- Closes a toy's 3 V drive box from below and carries all that is wired. Indoor use; 30,000 a year.
- Datum: output axis, midway between the sides; x back, y across, z up.
- Housing: 87.2 x 47.2 mm inside, centred at x 30, rim at z -15. Front-wall window 4.2 x 2.2 mm at z -6.5. Bosses for 2.2 mm screws at x 37 and 62, ending at z 2.4.
- Two LR6 cells lengthwise, opposed, at y ±7.4, z -6.2. Contact plates 12 x 13 x 0.3 mm at x 17.8 and 72.2; springs push 5 to 7 N. A reversed cell must not connect.
- Motor crosswise at x -0.7, z -5.5: 20.1 mm can, 15.1 over flats, y -6.5 to 20.8.
- Two gear plates stand lengthwise on the floor, x -13.1 to 12.4, at y -23.1 to -20.5 and y -9 to -6.5.
- Board underside at z 5; screws at x 28 and 46.
- Lid: six tongues at x 24, 44, 64, reaching y ±17.4, undersides at z -13.9. It slides back 8 mm, then drops out. Its latch, 4 mm wide at y 0, reaches forward over the floor to x 9.8; a 1 mm barb drops into the floor, with its catch at x 13.85.

One piece has to locate cells, motor, board and lid against each other, so I mould it in ABS, with a 1.5 mm floor and a cell bay roofed at 1.2 mm.

- The contacts drop into 0.5 mm grooves. In front of each button, shoulders leave a 5.9 mm gap: a cell's plus nub passes, its flat minus end doesn't. Cell outlines and signs are sunk 0.25 mm into the roof.
- Two ribs cradle the motor, and a stop stands 0.2 mm behind its tail.
- Posts and ribs hold the board above the bay.
- A springy hook catches the front window. Two screws pass up through the bay's roof, so the cells hide their heads.
- Six short rails carry the lid's tongues. Each lies under a window in the ledge, through which the mould's core reaches down, so the rails need no slides. Stops end the lid's travel after 8 mm, where the tongues are clear of the rails.

The part in CadQuery (millimetres):

```python
"""Case base. Floor, battery bay, lid rails, motor cradle and board posts: it carries all that is wired"""

import cadquery as cq
from math import cos, radians, sin, tan

DRAFT = 0.75
LEAD = 0.3
CASE = (90.2, 50.2, 30.0)  # at its rim
CASE_MIDDLE = 30.0
CASE_WALL = 1.5
CASE_CORNER = 3.0
CASE_DRAFT = 0.6
HOOK_WINDOW, HOOK_HEIGHT = (4.2, 2.2), -6.5
HOOK, HOOK_BARB, HOOK_FLANK, HOOK_CATCH = (1.0, 3.6), 0.7, 4, HOOK_HEIGHT - HOOK_WINDOW[1] / 2 + 0.2
RIB, PLAY = 1.2, 0.1  # inner walls, and the play of pieces that are shut in
RIB_ROOT = 0.4  # radius at the roots of ribs and posts; walls meet in a radius of half their thickness
CASE_SCREWS, BOARD_SCREWS = [(37, 0), (62, 0)], [(28, 0), (46, 0)]
SCREW_LENGTH = 6.5
SCREW_PILOT = 1.7
SCREW_CLEAR = 2.5
SCREW_BOSS = 4.6
TOP, FRONT, REAR = CASE[2] / 2, CASE_MIDDLE - CASE[0] / 2, CASE_MIDDLE + CASE[0] / 2
CEILING, FLOOR = TOP - CASE_WALL, CASE_WALL - TOP
CELL = 14.3
CELL_Y, CELL_Z, CELL_SADDLES, SADDLE_FOOT = 7.4, -6.2, (32.5, 56), -3.0
BAY_FRONT, BAY_REAR, BAY_SIDE, BAY_ROOF = 17.8, 72.2, 14.9, 1.2
CELL_MARK, MARK_LINE, MARK_DEPTH, MARK_SIGN = (30, 8), 0.8, 0.25, 4.0  # which way each cell lies, IEC 62115
LID_SIDE, LID_TONGUE, LID_TONGUE_Z, LID_PLAY = 16.1, 17.4, (-13.9, -12.9), 0.2
LID_TABS, LID_TAB, LID_TRAVEL = (24, 44, 64), 7.0, 8.0  # the lid's rails, each under a window
LATCH = (4.0, 2.2)
LATCH_TIP = 9.8
LATCH_FLANKS = (2.4, 0.8, 0.85)
LATCH_WINDOW, LATCH_PLAY = (5.0, 5.0), 0.1
BAY_TOP, LEDGE, LID_RAIL = BAY_ROOF + RIB, LID_TONGUE_Z[1] + LID_PLAY, LID_SIDE + LID_PLAY + PLAY
LID_FRONT, LATCH_WAY, LATCH_SILL = BAY_FRONT - RIB - 0.2, LATCH[0] / 2 + 0.4, LATCH_TIP + sum(LATCH_FLANKS) + LATCH_PLAY
CONTACT, CONTACT_AXIS, CONTACT_LINK = (0.3, 12.0, 13.0), 4.3, 3.0  # plate, the cell's axis over its foot, the bridge's link
COIL_FREE = 7.0
GROOVE = 0.5
GROOVE_DRAFT = 0.5
CONTACT_LEDGE = 0.9
SHOULDER, NUB_GAP, COIL_GAP, GAP_DRAFT = 1.5, 5.9, 8.6, 3  # only a cell's plus nub passes between the shoulders to the button
CONTACT_FOOT = CELL_Z - CONTACT_AXIS
BOARD_AT = cq.Vector(35, 2.5, 5.0)
BOARD_RIBS = (-11.0, 15.4)
BOARD_RIB = (23, 41)
BOARD_POST_FOOT = -1.0
WIRE, WIRE_FORK, WIRE_FORK_AT = 1.0, (2.4, 4.0), 67.4  # the fork keeps the red lead clear of a screw boss
FINE_MODULE = 0.5
MESH_IN = 0.05  # centres stand this much closer, for the play that the tooth force takes up; 1.28 pairs of teeth stay in contact
PINION_TEETH, FIRST_TEETH, SECOND_TEETH, OUTPUT_TEETH = 9, (28, 10), (30, 10), 30
STAGE_ANGLES = (30, -90.5, 183.5)  # from the output to the second pin, on to the first pin, on to the motor
INNER_PLATE, OUTER_PLATE = (6.5, 9.0), (20.5, 23.1)
PLATE_OUTLINE = [(-13.1, FLOOR), (12.4, FLOOR), (12.4, CEILING - 0.2), (-4, CEILING - 0.2), (-4, 8), (-13.1, 8)]
MOTOR_PLAY = 0.2
MOTOR_CAN = 20.1
MOTOR_FLATS = 15.1
MOTOR_LENGTH = 25.0
MOTOR_TAIL = (10.0, 2.3)
MOTOR_SHAFT = 2.0
MOTOR_RIBS = (5, 12)


def polar(length, angle):
    return cq.Vector(length * cos(radians(angle)), length * sin(radians(angle)))


SECOND_AT = polar(FINE_MODULE * (OUTPUT_TEETH + SECOND_TEETH[1]) / 2 - MESH_IN, STAGE_ANGLES[0])
FIRST_AT = SECOND_AT + polar(FINE_MODULE * (SECOND_TEETH[0] + FIRST_TEETH[1]) / 2 - MESH_IN, STAGE_ANGLES[1])
MOTOR_AT = FIRST_AT + polar(FINE_MODULE * (FIRST_TEETH[0] + PINION_TEETH) / 2 - MESH_IN, STAGE_ANGLES[2])


def lean(height, angle=DRAFT):
    return height * tan(radians(angle))


def turned(points):
    """A body of revolution about z, from (radius, z) points."""
    return cq.Workplane("XZ").polyline(points).close().revolve(360, (0, 0, 0), (0, 1, 0))


def slab(xs, ys, z0, z1, taper=0.0):
    """A rectangular rib or pocket that narrows from z0 toward z1."""
    length, width, height = abs(xs[1] - xs[0]), abs(ys[1] - ys[0]), abs(z1 - z0)
    inward = lean(height, taper)
    # the plane's y axis points from z0 to z1
    plane = cq.Plane(origin=(sum(xs) / 2, sum(ys) / 2, z0), xDir=(1, 0, 0), normal=(0, -1 if z1 > z0 else 1, 0))
    return cq.Workplane(plane).wedge(
        length, height, width, inward, inward, length - inward, width - inward, centered=(True, False, True)
    )


def post(d, z0, z1):
    """A round boss or cored hole with draft, d across at z0."""
    return turned([(0, z0), (d / 2, z0), (d / 2 - lean(abs(z1 - z0)), z1), (0, z1)])


def motor_body(length, play=0.0):
    """The flattened can, from y = 0 toward +y."""
    plane = cq.Workplane("XZ", origin=(MOTOR_AT.x, 0, MOTOR_AT.y))
    flats = plane.rect(2 * MOTOR_CAN, MOTOR_FLATS + play).extrude(-length)
    can = cq.Workplane("XZ", origin=(MOTOR_AT.x, 0, MOTOR_AT.y)).circle(MOTOR_CAN / 2 + play).extrude(-length)
    return can.intersect(flats)


def pilot_hole(mouth_z, end):
    """For a screw that enters at mouth_z, with a lead-in; it goes on, with draft, to core the boss."""
    step, r = 1 if end > mouth_z else -1, SCREW_PILOT / 2
    seat = mouth_z + step * (SCREW_LENGTH - 2)
    return turned([(0, mouth_z), (r + LEAD, mouth_z), (r, mouth_z + step * LEAD), (r, seat), (r - lean(abs(end - seat)), end), (0, end)])


def contact_gaps():
    """Between the shoulders at the bay's front end, which is at x = 0: for a button on the near side and a coil on the far one."""
    gaps = cq.Workplane("YZ", origin=(GROOVE / 2, 0, 0))
    for y, gap in ((-CELL_Y, NUB_GAP), (CELL_Y, COIL_GAP)):
        foot, top = gap / 2, gap / 2 + lean(BAY_TOP - CONTACT_FOOT, GAP_DRAFT)
        gaps = gaps.polyline([(y - foot, CONTACT_FOOT), (y + foot, CONTACT_FOOT), (y + top, BAY_TOP), (y - top, BAY_TOP)]).close()
    return gaps.extrude(SHOULDER + GROOVE)


def contact_seats():
    """All that is cut from that end: grooves for the plates, the gaps, and the free coil's way in through the roof."""
    half = CONTACT[1] / 2 + PLAY
    seats = contact_gaps()
    for y, gap in ((-CELL_Y, NUB_GAP), (CELL_Y, COIL_GAP)):
        seats = seats.union(slab((0, GROOVE), (y - half, y + half), CONTACT_FOOT, BAY_TOP, -GROOVE_DRAFT))
        seats = seats.union(slab((CONTACT_LEDGE, SHOULDER + 0.3), (y - gap / 2, y + gap / 2), LEDGE, CONTACT_FOOT))
    return seats.union(slab((SHOULDER, CONTACT[0] + COIL_FREE + 0.3), (CELL_Y - COIL_GAP / 2, CELL_Y + COIL_GAP / 2), BAY_ROOF, BAY_TOP))


def cell_saddles():
    """They hang from the bay's roof and keep the cells apart."""
    saddles = cq.Workplane()
    for x in CELL_SADDLES:
        saddles = saddles.union(slab((x - RIB / 2, x + RIB / 2), (-CELL_Y / 2, CELL_Y / 2), BAY_ROOF, SADDLE_FOOT, DRAFT))
    cells = (
        cq.Workplane("YZ", origin=(BAY_FRONT, 0, 0))
        .pushPoints([(s * CELL_Y, CELL_Z) for s in (1, -1)])
        .circle(CELL / 2 + PLAY)
        .extrude(BAY_REAR - BAY_FRONT)
    )
    return saddles.cut(cells)


def cell_mark():
    """A cell's outline with its plus end toward +x, and the two signs."""
    length, wide = CELL_MARK
    sign = (length - wide) / 2
    return (
        cq.Sketch()
        .rect(length, wide)
        .rect(length - 2 * MARK_LINE, wide - 2 * MARK_LINE, mode="s")
        .push([(length / 2 + MARK_LINE, 0)])
        .rect(2 * MARK_LINE, wide / 2)
        .reset()
        .push([(-sign, 0), (sign, 0)])
        .rect(MARK_LINE, MARK_SIGN)
        .reset()
        .push([(sign, 0)])
        .rect(MARK_SIGN, MARK_LINE)
        .reset()
        .clean()
    )


inset, recess, front = CASE_WALL + PLAY, LID_TONGUE + LID_PLAY, BAY_FRONT - RIB
nose, tail, half = FRONT + inset + PLAY, REAR - inset - PLAY, lean(BAY_TOP - LEDGE, CASE_DRAFT)
catch = HOOK_CATCH
lid_way = (
    slab((LID_FRONT - PLAY, REAR), (-recess, recess), -TOP, LEDGE)
    .edges("(>Z or |Z) and (not >X)")
    .fillet(RIB_ROOT)
)
bay = (
    slab((BAY_FRONT + SHOULDER, BAY_REAR - SHOULDER), (-BAY_SIDE - half, BAY_SIDE + half), LEDGE, BAY_ROOF, CASE_DRAFT)
    .edges("not <Z")
    .fillet(RIB / 2)
)

part = (
    cq.Workplane("XY", origin=(CASE_MIDDLE, 0, -TOP))
    .box(tail - nose, CASE[1] - 2 * inset, CASE_WALL, centered=(True, True, False))
    .edges("|Z")
    .fillet(CASE_CORNER - inset)
)
for xs, y, z0, z1, draft in (((LID_FRONT - PLAY - RIB, tail), recess + RIB, FLOOR, LEDGE + RIB, 0),
                             ((front - half, tail), BAY_SIDE + RIB + half, LEDGE + RIB, BAY_TOP, CASE_DRAFT)):  # the step over the lid, and the bay on it
    root = cq.selectors.BoxSelector((xs[0] - PLAY, -y - PLAY, z0 - PLAY), (BAY_REAR, y + PLAY, z0 + PLAY))
    part = part.union(slab(xs, (-y, y), z0, z1, draft)).edges(root).fillet(RIB / 2)
part = part.cut(lid_way).cut(bay)
for x in LID_TABS:
    for s in (1, -1):
        part = part.union(slab((x - LID_TAB / 2, x + LID_TAB / 2), (s * LID_RAIL, s * recess), -TOP, LID_TONGUE_Z[0] - 0.05))
        part = part.cut(slab((x - LID_TAB / 2 - 0.3, x + LID_TAB / 2 + 0.3), (s * (BAY_SIDE + RIB + half), s * recess), LEDGE - RIB_ROOT, LEDGE + 2 * RIB))
for s in (1, -1):  # stops at the end of the lid's travel, where it lifts out
    stop = LID_TABS[0] + LID_TAB / 2 + LID_TRAVEL
    part = part.union(slab((stop, stop + CASE_WALL), (s * LID_RAIL, s * recess), -TOP, LEDGE))
# way for the lid's latch, and the window that it catches in
part = part.cut(slab((front - 2 * RIB, BAY_FRONT + 2 * SHOULDER), (-LATCH_WAY, LATCH_WAY), FLOOR, CONTACT_FOOT, DRAFT))
part = part.cut(slab((LATCH_SILL - LATCH_WINDOW[0], LATCH_SILL), (-LATCH_WINDOW[1] / 2, LATCH_WINDOW[1] / 2), -TOP, FLOOR))
part = part.union(cell_saddles())
seats = contact_seats()
part = part.cut(seats.translate((BAY_FRONT, 0, 0)))
part = part.cut(seats.rotate((0, 0, 0), (0, 0, 1), 180).translate((BAY_REAR, 0, 0)))
link_foot = CONTACT_FOOT + CONTACT[2] - CONTACT_LINK - 2 * PLAY
part = part.cut(slab((BAY_FRONT - PLAY, BAY_FRONT + GROOVE + PLAY), (-CELL_Y / 2, CELL_Y / 2), link_foot, BAY_TOP, -GROOVE_DRAFT))
mark = cq.Workplane("XY", origin=(0, 0, BAY_ROOF)).placeSketch(cell_mark()).extrude(MARK_DEPTH)
for s in (1, -1):
    part = part.cut(mark.rotate((0, 0, 0), (0, 0, 1), 90 - s * 90).translate(((BAY_FRONT + BAY_REAR) / 2, s * CELL_Y, 0)))
# posts and ribs under the board, and the fork for the red lead
for x, y in BOARD_SCREWS:
    part = part.union(post(SCREW_BOSS, BAY_TOP, BOARD_AT.z).translate((x, y, 0)))
    part = part.union(post(SCREW_BOSS - 0.2, BAY_ROOF, BOARD_POST_FOOT).translate((x, y, 0)))
    part = part.cut(pilot_hole(BOARD_AT.z, BOARD_POST_FOOT).translate((x, y, 0)))
for y in BOARD_RIBS:
    part = part.union(slab(BOARD_RIB, (y - RIB / 2, y + RIB / 2), BAY_TOP, BOARD_AT.z, DRAFT))
for s in (1, -1):
    part = part.union(slab((WIRE_FORK_AT + s * WIRE / 2, WIRE_FORK_AT + s * (WIRE / 2 + RIB)), (-WIRE_FORK[0] / 2, WIRE_FORK[0] / 2), BAY_TOP, BAY_TOP + WIRE_FORK[1], DRAFT))
part = part.cut(
    cq.Workplane("XY", origin=(0, 0, BAY_TOP)).pushPoints(CASE_SCREWS).circle(SCREW_CLEAR / 2).extrude(-(RIB + 1))
)
# cradle and end stop of the motor, and stops for the gear plates
for y in MOTOR_RIBS:
    part = part.union(slab((MOTOR_AT.x - MOTOR_CAN / 2 - RIB - 0.2, MOTOR_AT.x + MOTOR_CAN / 2 + RIB + 0.2), (y - 0.7, y + 0.7), FLOOR, MOTOR_AT.y - 0.5, DRAFT))
part = part.cut(motor_body(MOTOR_RIBS[-1] + 2, PLAY))
back = MOTOR_LENGTH + MOTOR_TAIL[1] + MOTOR_PLAY - INNER_PLATE[0]
part = part.union(slab((MOTOR_AT.x - 3, MOTOR_AT.x + 3), (back, back + CASE_WALL), FLOOR, MOTOR_AT.y - MOTOR_SHAFT, DRAFT))  # under the shaft's tail
edge = PLATE_OUTLINE[1][0] + PLAY
for y0, y1 in ((-OUTER_PLATE[1], -OUTER_PLATE[0]), (-INNER_PLATE[1], -INNER_PLATE[0] + PLAY + RIB)):
    part = part.union(slab((edge, edge + RIB), (y0, y1), FLOOR, FLOOR + 2))
part = part.union(slab((edge - 2.5, edge), (PLAY - INNER_PLATE[0], PLAY + RIB - INNER_PLATE[0]), FLOOR, FLOOR + 2))
# hook into the case's front window
hook = (
    cq.Workplane("XZ")
    .polyline([(nose, FLOOR), (nose + HOOK[0] + 0.15, FLOOR), (nose + HOOK[0], catch + 1.9), (nose + 0.3, catch + 1.9),
               (nose - HOOK_BARB, catch + 0.4), (nose - HOOK_BARB, catch), (nose + 0.07, catch)])
    .close()
    .extrude(HOOK[1], both=True)
)
part = part.union(hook)
for s in (1, -1):
    part = part.cut(slab((nose - 2, nose + 2), (s * (HOOK[1] / 2 - 0.1), s * (HOOK[1] + 1)), catch + 2, FLOOR, HOOK_FLANK))

result = part
```
